The wrist tilts in a fork 63 mm wide and carries the last reducer. The datum is where the tilt axis (y, left) meets the tool axis (x, forward); angles about y run upward from forward.
- Left: reducer body Ø58 in to y 19.5; output face at y 16.5, Ø40 pilot, six M3 on Ø32 from 30°, Ø4 dowel hole at radius 16, 0°. Its screws go in from the right.
- Right: bearing 58 × 7, inner face at y −23, with 0.6 mm of end play.
- Front: 60 mm square reducer flange at x 51; Ø52 nose 18 deep; four M4 on Ø70 at 45°; Ø4 dowel hole at y 26, z 17.5.
- Inside: two greased mitre gears, Ø21.4, meet at the datum.
- Behind: 42 mm free. At 116° of tilt, a flat flank must land 36 mm from the axis.
- Left face: Ø4 zeroing hole, radius 41, 35° up.
- 26 N m of tilting torque.
- 300 a year.

Three precise seats on two axes at right angles lie in a piece that fits the hand, so I mill it out of a 6061-T6 block, from four sides; a core and its draft would gain little.

Seen from the side, it is a disc of 36 mm radius that runs into a 60 mm square front, the size of the reducer's flange. The tangents between them are the flat flanks for the stops. It is 60 mm wide, with 1.5 mm free at each cheek.

From the left, a Ø60 recess clears the tilt reducer and ends at a web 4 mm thick with the output's pilot. From the right, the bearing's seat opens into a Ø54 bore, through which the web's screws are driven. At 26 N m each M3 carries 26 / 0.016 / 6 = 270 N.

The front bore of Ø52 narrows to Ø30 for the gear and meets the same room. An M5 port on top lets grease in and is then plugged.

The model, in CadQuery:

```python
"""Wrist body."""

import math
import cadquery as cq

LEAD_IN = 0.5
PLAY = 0.04
PRESS = 0.02
FLOAT = 0.6
METRIC = {3: dict(pitch=0.5, core=2.5, clear=3.4), 4: dict(pitch=0.7, core=3.3, clear=4.5)}
WRIST_HALF, WRIST_R, WRIST_FACE = 30, 36, 51
REDUCER = {5: dict(thick=8, body=58, out_z=29.5, out_d=40, out_pcd=32, out_count=6, out_screw=3),
           6: dict(pcd=70, count=4, screw=4, start=45, nose=52, below=18)}  # square flange
PILOT = 2  # depth of the recess that centres a piece on a reducer
CLOCK_DOWEL, J6_DOWEL_AT = (4, 8), (26, 17.5)  # one dowel clocks each bolt ring between the base and the tool
SUPPORT = {5: dict(od=58, width=7)}
MITRE_WAY = 30
GREASE_PORT = (0, -4)
ZERO_PIN = 4
ZERO_AT = {5: (41, 35)}  # radius and angle about the joint
WEB = {5: 4}  # wall that is screwed to a reducer's output
FORK_DECK = 38
OUTPUT_LEVEL = FORK_DECK + REDUCER[5]["thick"] - REDUCER[5]["out_z"]


def stepped_hole(d, depth, core, drilled):
    """A reamed or threaded hole down from the origin, with the drill's deeper core and tip."""
    return (
        cq.Workplane("XZ")
        .polyline([(0, 0.5), (d / 2, 0.5), (d / 2, -depth), (core / 2, -depth),
                   (core / 2, -drilled), (0, -drilled - 0.3 * core)])
        .close()
        .revolve(360, (0, 0), (0, 1))
        .val()
    )


def dowel_hole(depth, d):
    return stepped_hole(d, depth, round(d - 0.2, 1), depth + 1)


# outline: a large disc and two small corner discs, joined by their tangents
corner_x, corner_z = WRIST_FACE - 1, WRIST_HALF - 1
lean = math.atan2(corner_z, corner_x) + math.acos((WRIST_R - 1) / math.hypot(corner_x, corner_z))
cos, sin = math.cos(lean), math.sin(lean)
mid_x, mid_z = corner_x + math.cos(lean / 2), corner_z + math.sin(lean / 2)

wrist = (
    cq.Workplane("XZ")
    .moveTo(WRIST_FACE, corner_z)
    .threePointArc((mid_x, mid_z), (corner_x + cos, corner_z + sin))
    .lineTo(WRIST_R * cos, WRIST_R * sin)
    .threePointArc((-WRIST_R, 0), (WRIST_R * cos, -WRIST_R * sin))
    .lineTo(corner_x + cos, -corner_z - sin)
    .threePointArc((mid_x, -mid_z), (WRIST_FACE, -corner_z))
    .close()
    .extrude(WRIST_HALF, both=True)
    .faces("|Y")
    .edges()
    .chamfer(LEAD_IN)
)

# reducer recess and output pilot
unit, bearing = REDUCER[5], SUPPORT[5]
recess_r, pilot_r = unit["body"] / 2 + 1, unit["out_d"] / 2
recess_floor = OUTPUT_LEVEL + PILOT
wrist = wrist.cut(
    cq.Workplane("XY")
    .polyline([(0, OUTPUT_LEVEL), (pilot_r, OUTPUT_LEVEL), (pilot_r, recess_floor - LEAD_IN),
               (pilot_r + LEAD_IN, recess_floor), (recess_r, recess_floor),
               (recess_r, WRIST_HALF), (0, WRIST_HALF)])
    .close()
    .revolve(360, (0, 0), (0, 1))
)

# bearing seat and way to the output screws
seat_r, way_r = (bearing["od"] + PLAY / 2) / 2, bearing["od"] / 2 - 2
seat_floor = -(WRIST_HALF - bearing["width"] - FLOAT)
inside = OUTPUT_LEVEL - WEB[5]
wrist = wrist.cut(
    cq.Workplane("XY")
    .polyline([(0, -WRIST_HALF), (seat_r + LEAD_IN, -WRIST_HALF), (seat_r, LEAD_IN - WRIST_HALF),
               (seat_r, seat_floor), (way_r, seat_floor), (way_r, inside), (0, inside)])
    .close()
    .revolve(360, (0, 0), (0, 1))
)

# J6 bore and way for the mitre gear
flange = REDUCER[6]
bore_r = flange["nose"] / 2
bore_floor = WRIST_FACE - flange["below"] - 0.5
wrist = wrist.cut(
    cq.Workplane("XY")
    .polyline([(21, 0), (21, MITRE_WAY / 2), (bore_floor, MITRE_WAY / 2), (bore_floor, bore_r),
               (WRIST_FACE - LEAD_IN, bore_r), (WRIST_FACE, bore_r + LEAD_IN), (WRIST_FACE, 0)])
    .close()
    .revolve(360, (0, 0), (1, 0))
)

# output screws
wrist = wrist.cut(
    cq.Workplane("XZ", origin=(0, OUTPUT_LEVEL, 0))
    .polarArray(unit["out_pcd"] / 2, 180 / unit["out_count"], 360, unit["out_count"])
    .circle(METRIC[unit["out_screw"]]["clear"] / 2)
    .extrude(WEB[5])
)

# output dowel hole
output_dowel = dowel_hole(WEB[5] + 0.5, CLOCK_DOWEL[0] - PRESS)
wrist = wrist.cut(
    cq.Workplane("ZX", origin=(0, OUTPUT_LEVEL, 0))
    .pushPoints([(0, unit["out_pcd"] / 2)])
    .eachpoint(lambda loc: output_dowel.moved(loc), True)
)

# J5 zero hole
zero_hole = dowel_hole(5, ZERO_PIN)
zero_r, zero_angle = ZERO_AT[5][0], math.radians(ZERO_AT[5][1])
wrist = wrist.cut(
    cq.Workplane("ZX", origin=(0, WRIST_HALF, 0))
    .pushPoints([(zero_r * math.sin(zero_angle), zero_r * math.cos(zero_angle))])
    .eachpoint(lambda loc: zero_hole.moved(loc), True)
)

# J6 flange dowel hole
flange_dowel = dowel_hole(CLOCK_DOWEL[1] / 2 + 0.5, CLOCK_DOWEL[0])
wrist = wrist.cut(
    cq.Workplane("YZ", origin=(WRIST_FACE, 0, 0))
    .pushPoints([J6_DOWEL_AT])
    .eachpoint(lambda loc: flange_dowel.moved(loc), True)
)

# grease port: the mitre gears run in EP grease, which the sealed bearings keep in
wrist = wrist.cut(
    cq.Workplane("XY", origin=(0, 0, WRIST_R + 0.5))
    .center(*GREASE_PORT)
    .circle(5 / 2)
    .extrude(-10)
)

# J6 flange threads
thread = METRIC[flange["screw"]]
flange_thread = stepped_hole(flange["screw"], 9, thread["core"], 9 + 3 * thread["pitch"])
wrist = wrist.cut(
    cq.Workplane("YZ", origin=(WRIST_FACE, 0, 0))
    .polarArray(flange["pcd"] / 2, flange["start"], 360, flange["count"])
    .eachpoint(lambda loc: flange_thread.moved(loc), True)
)

result = wrist
```
